The shoulder motor of a robot arm sits behind its reducer, but the gears that it must drive are at the reducer's far end. We need the gear that bridges the two.

From the shoulder of the motor's shaft: the shaft is 35 in diameter and ends at 74, with an M8 thread in its end and a key 10 wide, 3 proud, from 2 to 69. The reducer has a 58 mm hole from 22 to 145. Three gears of 67 teeth, module 1.5, stand evenly round the axis at a radius of 63, with their teeth from 127 to 142. Beyond the reducer a 46 mm pocket ends at 154.

Torque is 28 N m continuous and 60 at peak, reversing, at up to 4000 rpm. 400 a year.

Three gears at 63 mm leave room for 2 × 63 / 1.5 − 67 = 17 teeth, on a pitch circle of 25.5. That is smaller than the motor's shaft, so the teeth can't sit over it. They stand on a neck beyond its end.

The hub is 54 across, 2 mm clear of the hole, and leaves 6 mm over the keyway. The neck is 21, just under the tooth roots, so that the hob runs out freely. With its 9 mm screw hole it sees about 34 MPa in torsion at 60 N m.

The far end has no bearing. The three gears share the load, 60 / 0.01275 / 3 = 1570 N each, and their side forces cancel and centre it.

A long M8 screw through the whole gear clamps it to the shaft, and its head ends 3 mm short of the pocket's floor. 16MnCr5, carburised and ground, suits teeth this small.

The model, in CadQuery:

```python
"""Input gear 2."""

import math
import cadquery as cq

CLEARANCE = 9
KEY = (10, 3, 3.3)  # DIN 6885: width, proud of the shaft, depth in the hub
SHAFT_COLLAR = 5  # from the mounting face to the shoulder that a gear or pulley bears on
BACKLASH = 0.05  # of each gear, in modules

shaft, shaft_length = 35, 79

# On a motor's shaft: z = 0 is the end of the hub.
module, teeth = 1.5, 17
hub = (54, 84)  # diameter, length
neck = 21
face = (126, 143)  # from and to, of the teeth
fit = shaft_length - SHAFT_COLLAR - 3
relief = (shaft + 2 * KEY[2] + 2, fit + 6)  # Diameter and end of the groove that the broach runs out into.


def polar(radius, angle):
    return radius * math.cos(math.radians(angle)), radius * math.sin(math.radians(angle))


# Involute teeth of 20 degrees, one of them on +x.
pitch = module * teeth / 2
base, tip, root = pitch * math.cos(math.radians(20)), pitch + module, pitch - 1.25 * module
foot = max(base, root)
middle = (foot + tip) / 2
outer = tip + module
step = 360 / teeth


def half(radius):
    involute = [math.tan(angle) - angle for angle in (math.radians(20), math.acos(min(base / radius, 1)))]
    return math.degrees((math.pi / 2 - BACKLASH) / teeth + involute[0] - involute[1])


bore, hole, hub_r = shaft / 2 + 0.01, CLEARANCE / 2, hub[0] / 2
start, end = face

part = (
    cq.Workplane("XZ")
    .polyline([
        (bore, 0.5), (bore + 0.5, 0),
        (hub_r - 1, 0), (hub_r, 1),
        (hub_r, hub[1] - 2), (hub_r - 2, hub[1]),
        (neck / 2, hub[1]), (neck / 2, start),
        (tip, start), (tip, end - 0.5), (tip - 0.5, end),
        (hole, end), (hole, relief[1]),
        (relief[0] / 2, relief[1]), (relief[0] / 2, fit),
        (bore, fit),
    ])
    .close()
    .revolve(360, (0, 0, 0), (0, 1, 0))
)

# The broached slot in a hub, toward +x.
keyway = (
    cq.Workplane("XY", origin=(0, 0, -1))
    .box(shaft / 2 + KEY[2], KEY[0] + 0.02, fit + 2, centered=(False, True, False))
)

# Takes the gaps out of a blank that has the tip diameter.
gap = (
    cq.Workplane("XY", origin=(0, 0, start - 0.5))
    .moveTo(*polar(root, half(foot)))
    .lineTo(*polar(foot, half(foot)))
    .threePointArc(polar(middle, half(middle)), polar(tip, half(tip)))
    .lineTo(*polar(outer, half(tip)))
    .lineTo(*polar(outer, step - half(tip)))
    .lineTo(*polar(tip, step - half(tip)))
    .threePointArc(polar(middle, step - half(middle)), polar(foot, step - half(foot)))
    .lineTo(*polar(root, step - half(foot)))
    .threePointArc(polar(root, step / 2), polar(root, half(foot)))
    .close()
    .extrude(end - start + 1)
)
gaps = (
    cq.Workplane("XY")
    .polarArray(0, 0, 360, teeth)
    .eachpoint(lambda place: gap.val().moved(place))
)

result = part.cut(keyway).cut(gaps)
```
